Two button cells and two circuit boards form a stack inside a capsule's tubular hull. Design the frame that holds them. Datum: the front board's rear face, on the hull's axis.

- Hull bore 13 mm, with a flat 6.2 mm above the axis. The frame slides in from the front, past two bosses, 1.9 mm in diameter, that reach in to 5.5 mm from the axis at each side.
- Cells in a sleeve 9.65 mm across, 1 mm below the axis, from 1.7 to 7.1 mm. They go in from the rear and must stop at 1.7 mm; a spring presses with 0.9 N.
- Boards 0.3 mm thick at 0 and 8.8 mm, each with four 1 mm notches on a 6 mm radius at 45 degrees to the upright.
- A flexible strip, 3 mm wide, passes under the cells.
- A 50 N bite on the hull should find support round the cells.
- Very light; 20 a year.

The capsule must float, so I put resin only where something bears. Four ribs, 1.1 mm wide and 0.8 mm deep, run the 8.8 mm between the boards. A 0.6 mm frame round the middle of each cell fills the hull's bore to within 0.1 mm, and props the hull when it is bitten.

The frames' bore is 9.8 mm and sits 1 mm low with the cells. That leaves under 0.6 mm of frame beside the 3.4 mm gap at the bottom, which lets the strip through. Grooves at the sides, 2.1 mm wide, clear the hull's bosses by 0.1 mm, and a top flat keys the frame.

Two toes on the lower ribs reach to 4.1 mm from the cells' axis and stop the first cell by its edge. Pegs of 0.8 mm at each end locate the boards and stand no higher than they are thick.

It is printed upright, so the bore stays round.

The part in FreeCAD (millimetres):

```python
"""Cell cage. Four ribs that space the radio and driver boards and peg them, a frame round each cell that fills the barrel's bore, and two toes that stop the cells."""

import FreeCAD as App
import Part
from FreeCAD import Vector

WAIST_R = 7.4
CORD = 1
WHITE_RING_BORE = 14
AXIS_Z = WHITE_RING_BORE / 2 + CORD
WALL, BARREL_WALL, LEAD_IN = 0.6, 0.9, 0.2
GLUE = 0.1
BORE_R, KEY_Z = WAIST_R - BARREL_WALL, 6.2  # the barrel's bore and its key flat
CONTACT_BOSS_Y = 5.5
CONTACT_BOSS_D = 1.9
BOARD_T = 0.3
BOARD_SIDE = CONTACT_BOSS_Y - GLUE
CELL_T = 2.7
CELL_Z = -1  # the cells lie low, and their weight keeps the capsule upright
SPRING_FITTED = 1.7
CAGE_LENGTH = 2 * (SPRING_FITTED + CELL_T)
CAGE_R, CAGE_BORE_R, FRAME_T, FRAME_GAP = BORE_R - GLUE, 4.9, 0.6, 3.4
RIB_WIDTH, RIB_DEPTH, RIB_COUNT, RIB_ANGLE = 1.1, 0.8, 4, 45
TOE_R = 4.1  # how near the cells' axis the two toes reach that stop the first cell
PEG_D = 0.8
PEG_R = 6

X = Vector(1, 0, 0)


def keyed(x, radius, flat, length):
    """A cylinder along the capsule with a key flat on top."""
    size = 3 * radius
    below = Part.makeBox(length, size, size, Vector(x, -size / 2, flat - size))
    return Part.makeCylinder(radius, length, Vector(x, 0, 0), X).common(below)


def spoke(x, length, inner, outer, width, angle):
    """A bar along the capsule, from an inner to an outer radius, at an angle from +y."""
    bar = Part.makeBox(length, outer - inner, width, Vector(x, inner, -width / 2))
    return bar.rotated(Vector(0, 0, 0), X, angle)


rib_angles = [RIB_ANGLE + k * 360 / RIB_COUNT for k in range(RIB_COUNT)]
frames = [SPRING_FITTED + k * CELL_T + side * FRAME_T / 2 for k in (0.5, 1.5) for side in (-1, 1)]

cage = keyed(0, CAGE_R, KEY_Z - GLUE, CAGE_LENGTH)
ribs = [spoke(0, CAGE_LENGTH, CAGE_R - RIB_DEPTH, CAGE_R + RIB_DEPTH, RIB_WIDTH, a) for a in rib_angles]
for start, end in zip([0, *frames[1::2]], [*frames[::2], CAGE_LENGTH]):
    gap = Part.makeCylinder(AXIS_Z, end - start, Vector(start, 0, 0), X).cut(ribs)
    cage = cage.cut(gap)

cells = Part.makeCylinder(CAGE_BORE_R, CAGE_LENGTH, Vector(CAGE_LENGTH, 0, CELL_Z), -X)
strip = Part.makeBox(CAGE_LENGTH, FRAME_GAP, AXIS_Z, Vector(0, -FRAME_GAP / 2, -AXIS_Z))  # the cell strip's way
cage = cage.cut(cells).cut(strip)
for angle in (0, 180):  # pass the barrel's bosses
    cage = cage.cut(spoke(0, CAGE_LENGTH, BOARD_SIDE, BOARD_SIDE + CAGE_R, CONTACT_BOSS_D + 2 * GLUE, angle))
cage = cage.removeSplitter()

# the toes
toe_end = CAGE_R - RIB_DEPTH / 2
toe_bore = Part.makeCylinder(TOE_R, CAGE_LENGTH, Vector(0, 0, CELL_Z), X)
toes = [
    spoke(SPRING_FITTED - WALL, WALL, toe_end - CAGE_R / 2, toe_end, RIB_WIDTH, angle).cut(toe_bore)
    for angle in (RIB_ANGLE + 180, RIB_ANGLE + 270)
]
cage = cage.multiFuse(toes).removeSplitter()

pegs = []
for x, way in ((0, -1), (CAGE_LENGTH, 1)):
    peg = Part.makeCylinder(PEG_D / 2, BOARD_T, Vector(x, 0, PEG_R), X * way)
    tip = [e for e in peg.Edges if abs(e.CenterOfMass.x - (x + way * BOARD_T)) < 1e-4]
    peg = peg.makeChamfer(LEAD_IN / 2, tip)
    pegs += [peg.rotated(Vector(0, 0, 0), X, angle) for angle in rib_angles]
cage = cage.multiFuse(pegs).removeSplitter()

result = cage
Part.show(result)
```
